A motor drive for cameras needs a lid on the side where its output disc comes out; 2,000 are needed a year, for hands and dry outdoor use. Measured from the output axis and the lid's outer face, it closes a case of 85 x 95 mm, with corner radii of 11.5 at the +y end and 9 at the other, and the motor inside comes within 3.6 mm of that face. The disc turns in the lid on a step 56 mm across, and its 58 mm rim runs 0.5 mm outside the face; four countersunk M3 screws at (±35.5, 39) and (±24, -33) pass through to clamp the whole case and must not stand proud.

The lid carries only the clamping force of four screws, so it can be thin. The M3 heads decide how thin: each countersink is 6.7 mm across and 1.7 mm deep. In 2.5 mm that leaves 0.8 mm of straight hole under the head, and 1 mm of air to the motor.

The centre hole is 56.6 mm, a running gap of 0.3 mm round the disc's step. The 58 mm rim covers the hole's edge by 0.7 mm all round, so grit has to turn a corner to get in.

A 1.6 mm bevel round the outside makes the edge kind to the hand. At the tightest corner it still leaves 1.1 mm of flat beside the countersink. I mill the lid from 6061, outside first, then face off the stock that held it. Black anodising protects it against wear.

The part in FreeCAD (millimetres):

```python
"""Cover."""

import FreeCAD as App
import Part
from FreeCAD import Vector

case_w, case_l, case_r, battery_end_r = 85, 95, 11.5, 9
cover_t, cover_bevel = 2.5, 1.6
case_screws = [(-35.5, 39), (35.5, 39), (-24, -33), (24, -33)]
clear = {2: 2.2, 2.5: 2.9, 3: 3.4, 4: 4.5, 6: 6.6}
sunk_head = 2.24  # ISO 10642 head, in screw diameters
disc_gap = 0.3
disc_step_d = 56


def corners(part, side):
    """The upright edges at the -y (side = -1) or +y (side = 1) end."""
    return [e for e in part.Edges
            if abs(e.CenterOfMass.z - cover_t / 2) < 0.01 and e.CenterOfMass.y * side > 0]


cover = Part.makeBox(case_w, case_l, cover_t, Vector(-case_w / 2, -case_l / 2, 0))
cover = cover.makeFillet(battery_end_r, corners(cover, -1))
cover = cover.makeFillet(case_r, corners(cover, 1))
cover = cover.makeChamfer(cover_bevel, [e for e in cover.Edges if abs(e.CenterOfMass.z) < 0.01])

cover = cover.cut(Part.makeCylinder(disc_step_d / 2 + disc_gap, cover_t * 3, Vector(0, 0, -cover_t)))

head_r = 3 * sunk_head / 2
for x, y in case_screws:
    hole = Part.makeCylinder(clear[3] / 2, cover_t * 3, Vector(x, y, -cover_t))
    sink = Part.makeCone(head_r, 0, head_r, Vector(x, y, 0))  # 90 degrees
    cover = cover.cut(hole.fuse(sink))

result = cover
Part.show(result)
```
